The floor track of a welding robot rests on levelling feet that stand outboard of each beam's web. This stiffener leads a foot's load from the lower flange into the web.

- It fits between two flanges whose inner faces are 266 mm apart, against one face of the web. The flanges project 96 mm from that face.
- A continuous fillet weld runs in both corners between web and flanges.
- A foot's stem stands 54 mm from the web's face. One stiffener stands 100 mm to each side of it along the beam.
- If one foot carries the whole near rail, it takes 23 kN, or about 12 kN for each stiffener.
- Indoors, among spatter and dust.
- 4,000 a year.

The load is small and the number large, so this should be one flat profile with no second operation: 10 mm S235, cut by laser and welded in.

It is 266 high, so it touches both flanges and keeps the lower one from tilting about the web. It is 92 wide, which leaves 4 mm of flange outside it for the end of the weld. The two corners at the web are cut off by 14 mm, so that the rib passes the beam's long fillets instead of riding on them.

What is left on the lower flange is 78 x 10 mm, and 12,000/780 gives 15 MPa. Top and bottom are alike, so a welder can't fit it upside down.

The part in FreeCAD (millimetres):

```python
"""Beam rib. x = 0 is the middle of its thickness, y = 0 the middle of the 8 mm web with the feet toward -y, and z = 0 the floor."""

import FreeCAD as App
import Part
from FreeCAD import Vector

GROUND = 0.5
RAIL_Z = 405
SEAT_T = 20 - GROUND
BEAM_TOP = RAIL_Z - SEAT_T
BEAM_H, FLANGE_W, FLANGE_T, WEB_T = 290, 200, 12, 8
BEAM_Z = BEAM_TOP - BEAM_H
WEB_Z = (BEAM_Z + FLANGE_T, BEAM_TOP - FLANGE_T)
RIB_T = 10

(low, high), out, web, snipe = WEB_Z, 4 - FLANGE_W / 2, -WEB_T / 2, 14
points = [(out, low), (web - snipe, low), (web, low + snipe), (web, high - snipe), (web - snipe, high), (out, high)]
outline = Part.makePolygon([Vector(-RIB_T / 2, y, z) for y, z in points + points[:1]])
rib = Part.Face(outline).extrude(Vector(RIB_T, 0, 0))

result = rib
Part.show(result)
```
